A polycarbonate junction block in a 500 V busbar joint holds its live contacts in four open pockets, which must be closed for good to IP55 and against a 6 kV impulse. Measured from the block's rim, which is 96 x 54 mm, the pockets are 92 mm long, 11 mm high and 13 mm apart, with 2 mm walls between; the copper jaws' edges lie 5.5 mm below the rim, and two steel clips per pocket, 13 mm long and centred 34.5 mm either side of the middle, reach to 1.1 mm below it. Jaws and clips must not drift out of place, an earthed steel housing lies 2.3 mm above the rim, plastics must be V0, and 3,000 are needed a year.

The closure has to be permanent and tight round every pocket, so the lid is made of the block's own plastic, PC V0, and welded on by ultrasound. Ridges 0.8 mm wide and 0.4 mm high run along all the pocket walls and melt first. This seals each pole from its neighbours as well as from outside.

The plate is 96 x 54 x 1.6 mm, which leaves 0.7 mm to the housing. A 0.8 mm step enters each pocket with 0.15 mm of play a side, places the lid for welding and stops 0.3 mm above the clips.

Four ribs per pocket reach 5.2 mm down and keep the jaws on the floor with 0.3 mm of play each way. They stand in pairs with 13.6 mm between them, so each 13 mm clip stays over its contacts. A two-plate mould is enough, as everything points one way.

The model, in build123d:

```python
"""Block lid, in its welded place: y = 8 is the block's rim, and the pockets lie towards -y, the front."""

from build123d import *

WALL = 2
DRAFT = 0.6
PLAY = 0.3
POLE_PITCH = 13
POLES = {net: (1.5 - i) * POLE_PITCH for i, net in enumerate(["N", "L1", "L2", "L3"])}
LINK_WALL = 1.4
BLADE_Y = -3.5
FACE_X = 52
POCKET_H = POLE_PITCH - WALL
BODY_Z = 2 * POLE_PITCH + WALL / 2
FOAM_GAP = 4
JAW_W = 12
BLOCK_X = FACE_X - FOAM_GAP
LID_Y = 8
LID_STEP = 0.8
LID_T, RIDGE_W, RIDGE_H, RIDGE_ANGLE = 1.6, 0.8, 0.4, 40
CONTACT_X = 34.5
CLIP_L = 13
SIDES = (1, -1)


def upright(y):
    """The plane (x, z) at y; it faces the front."""
    return Plane.XZ.offset(-y)


def pad(plane, u, v, depth, taper=0, mode=Mode.ADD):
    """Extrudes the rectangle that spans u and v; a single number spans both sides of the middle."""
    u, v = (s if isinstance(s, tuple) else (-s, s) for s in (u, v))
    with BuildSketch(plane) as sketch:
        with Locations((sum(u) / 2, sum(v) / 2)):
            Rectangle(abs(u[1] - u[0]), abs(v[1] - v[0]))
    extrude(sketch.sketch, abs(depth), dir=plane.z_dir * depth, taper=taper, mode=mode)


def about(middle, size):
    return middle - size / 2, middle + size / 2


ribs = [x for side in SIDES for x in about(side * CONTACT_X, CLIP_L + 2 * PLAY + LINK_WALL)]
with BuildPart() as lid:
    pad(upright(LID_Y), BLOCK_X, BODY_Z, -LID_T)
    # Energy directors run round every pocket. They are drawn unmelted, so they reach below the rim; the lid sinks onto it as they melt
    pad(upright(LID_Y), BLOCK_X - (WALL - RIDGE_W) / 2, 2 * POLE_PITCH + RIDGE_W / 2, RIDGE_H, RIDGE_ANGLE)
    for z in POLES.values():
        pad(upright(LID_Y), BLOCK_X - (WALL + RIDGE_W) / 2, about(z, POLE_PITCH - RIDGE_W), RIDGE_H, -RIDGE_ANGLE, Mode.SUBTRACT)
        pad(upright(LID_Y), BLOCK_X - WALL - PLAY / 2, about(z, POCKET_H - PLAY), LID_STEP)
        for x in ribs:  # ribs keep the jaws on the floor and the springs over the contacts
            pad(upright(LID_Y), about(x, LINK_WALL), about(z, POCKET_H - WALL), LID_Y - BLADE_Y - JAW_W / 2 - PLAY, DRAFT)

result = lid.part
```
